Charcoal burns on three loose plates side by side in a grill, at 339 mm pitch, and 450 are needed a year. Each stands on two ledges that reach 26 mm in from the front and rear walls, which are 510 mm apart. Measured from the plate's middle, the ledges offer a solid seat from 132 to 168 mm on either side. Burner roofs between the seats rise 19 mm above the ledges, and the plate must not touch them. Air has to come up through it and ash fall down, while the plate carries 2 kg of charcoal at 600 °C and stays free to grow.

At 600 °C thin sheet would warp, so I take 3.04 mm stainless 304, laser-cut, and fold both long edges down as legs.

- **Height:** the legs raise the plate by 25 mm, which clears the roofs by about 5 mm. They also stiffen it over the span between the ledges. They lean inward by 10 mm and stand 155 mm from the middle, on the solid seats.
- **Room to grow:** the rounded folds bring the program's 333 mm down to 329 mm over all. At 339 mm pitch that leaves 10 mm, against 329 x 18e-6 x 580 = 3.4 mm of growth. The 500 mm length leaves 10 mm, for about 5 mm.
- **Slots:** 38 of 140 x 19 mm open 60% of the surface. The webs between them are 7 mm wide. With 20 N spread over 18 webs, each sees about 4 MPa.

The model, in FreeCAD:

```python
"""Coal grate."""

import FreeCAD as App
import Part
from FreeCAD import Vector
from math import atan2, cos, sin

STRIP = 3.04
COAL_W = 333
COAL_L = 500
COAL_H = 25
COAL_TUCK = 10

lean = atan2(COAL_TUCK, COAL_H)
x, foot = (COAL_W - STRIP) / 2, STRIP / 2 * sin(lean)
top = foot + COAL_H

# half the sheet's thickness, as it shows at the feet and at the folds
foot_dx = STRIP / 2 * cos(lean)
fold_dx = STRIP / 2 * (1 + sin(lean)) / cos(lean)

outer = [(x - COAL_TUCK + foot_dx, 0), (x + fold_dx, top + STRIP / 2)]
inner = [(x - fold_dx, top - STRIP / 2), (x - COAL_TUCK - foot_dx, 2 * foot)]
right = inner[::-1] + outer[::-1]  # inner foot, inner fold, outer fold, outer foot
left = [(-px, pz) for px, pz in right]


def edges_along_y(shape, z):
    """The full-length edges at height z."""
    centres = [(e, e.CenterOfMass) for e in shape.Edges]
    return [e for e, c in centres if abs(c.y) < 1e-4 and abs(c.z - z) < 1e-4]


# one of three; its legs stand on the ledges, clear of the burner roofs
profile = [left[3], left[2], right[2], right[3], right[0], right[1], left[1], left[0]]
points = [Vector(px, -COAL_L / 2, pz) for px, pz in profile]
grate = Part.Face(Part.makePolygon(points + points[:1])).extrude(Vector(0, COAL_L, 0))
grate = grate.makeFillet(STRIP, edges_along_y(grate, top - STRIP / 2))  # inside of the folds
grate = grate.makeFillet(2 * STRIP, edges_along_y(grate, top + STRIP / 2))  # outside of the folds

r = 19 / 2
dx = 140 / 2 - r
z = top - STRIP
outline = [
    Part.LineSegment(Vector(-dx, -r, z), Vector(dx, -r, z)),
    Part.Arc(Vector(dx, -r, z), Vector(dx + r, 0, z), Vector(dx, r, z)),
    Part.LineSegment(Vector(dx, r, z), Vector(-dx, r, z)),
    Part.Arc(Vector(-dx, r, z), Vector(-dx - r, 0, z), Vector(-dx, -r, z)),
]
slot = Part.Face(Part.Wire([c.toShape() for c in outline])).extrude(Vector(0, 0, 2 * STRIP))
slots = [
    slot.translated(Vector(150 * (i - 0.5), 26 * (j - 9), 0))
    for i in range(2)
    for j in range(19)
]

result = grate.cut(slots)
Part.show(result)
```
